A quadcopter arm has two decks 15 mm apart and an outer wall; this part is the inner wall, 21 mm from the outer one, that closes them into a tube against twist. A rotor's 6 N of thrust acts 28.4 mm outboard of it. It stands between two side plates whose inner faces are 81 mm apart, each 2 mm thick with an upright slot of 7.94 mm at mid-height; measured from the middle, the upper deck has 7.94 mm slots at ±10 and ±28 mm, only 1.4 mm deep, and the 2 mm lower deck has them right through at ±28 mm, while another part uses the lower deck at ±10 mm. The yearly need is 1,000.

What counts here is a firm hold on all four neighbours, because a tube that is open on one side twists easily. The web is routed from 2 mm PA6 sheet.

It has eight tabs, each 8 mm long and 0.06 mm over its slot: four on top, two below and one at each end. The upper ones are 1.3 mm high, which leaves 0.1 mm under the blind slots, so the edge seats on the deck first. The lower edge has tabs only at ±28 mm, clear of the neighbour at ±10 mm.

The load is small. The thrust lies 17.9 mm from the tube's middle, so the twist is 6 × 17.9 = 107 N mm and the shear flow 107 / (2 × 21 × 17) = 0.15 N/mm. That allows four windows of 10 × 7 mm, which save mass.

The part in CadQuery (millimetres):

```python
"""Inner web. Closes the arm's middle into a tube, which keeps the frame from twisting; y = 0 is its lower edge."""

import cadquery as cq

T = 2  # black nylon sheet. Stock runs up to 0.26 over: it is sorted into lots, and each lot is cut with its thickest reading here
RELIEF = 0.85  # radius in the corners of the reliefs beside a tab's root
NOTCH = (1.8, 1)  # relief on each side of a tab's root
LEAD_IN = 0.4
SHORT_TAB = 8
ARM_GAP = 15
INNER_TAB_Y = (10, 28)
BLIND_TAB = 1.3
INNER_WINDOW, INNER_WINDOW_PITCH = (10, 7), 19
SIDE_Y = 41.5
SIDE_IN = SIDE_Y - T / 2

# Middles of the tabs' roots
upper = [(sx * x, ARM_GAP) for x in INNER_TAB_Y for sx in (-1, 1)]
lower = [(sx * INNER_TAB_Y[1], 0) for sx in (-1, 1)]
sides = [(sx * SIDE_IN, ARM_GAP / 2) for sx in (-1, 1)]

# It stands between the decks, under the upper one's inner rim
web = (
    cq.Workplane("XY")
    .center(0, ARM_GAP / 2)
    .rect(2 * SIDE_IN, ARM_GAP)
    .extrude(T)
    .union(cq.Workplane("XY").pushPoints(upper).rect(SHORT_TAB, 2 * BLIND_TAB).extrude(T))
    .union(cq.Workplane("XY").pushPoints(lower).rect(SHORT_TAB, 2 * T).extrude(T))
    .union(cq.Workplane("XY").pushPoints(sides).rect(2 * T, SHORT_TAB).extrude(T))
    .edges("|Z and (>X or <X or >Y or <Y)")
    .fillet(LEAD_IN)
)

# Reliefs, centred on the plate's edge
step = (SHORT_TAB + NOTCH[0]) / 2
level_reliefs = (
    cq.Workplane("XY")
    .pushPoints([(x + s, y) for x, y in upper + lower for s in (-step, step)])
    .rect(NOTCH[0], 2 * NOTCH[1])
    .extrude(T)
    .edges("|Z")
    .fillet(RELIEF)
)
upright_reliefs = (
    cq.Workplane("XY")
    .pushPoints([(x, y + s) for x, y in sides for s in (-step, step)])
    .rect(2 * NOTCH[1], NOTCH[0])
    .extrude(T)
    .edges("|Z")
    .fillet(RELIEF)
)

windows = (
    cq.Workplane("XY")
    .center(0, ARM_GAP / 2)
    .rarray(INNER_WINDOW_PITCH, 1, 4, 1)
    .slot2D(*INNER_WINDOW)
    .extrude(T)
)

result = web.cut(level_reliefs).cut(upright_reliefs).cut(windows)
```
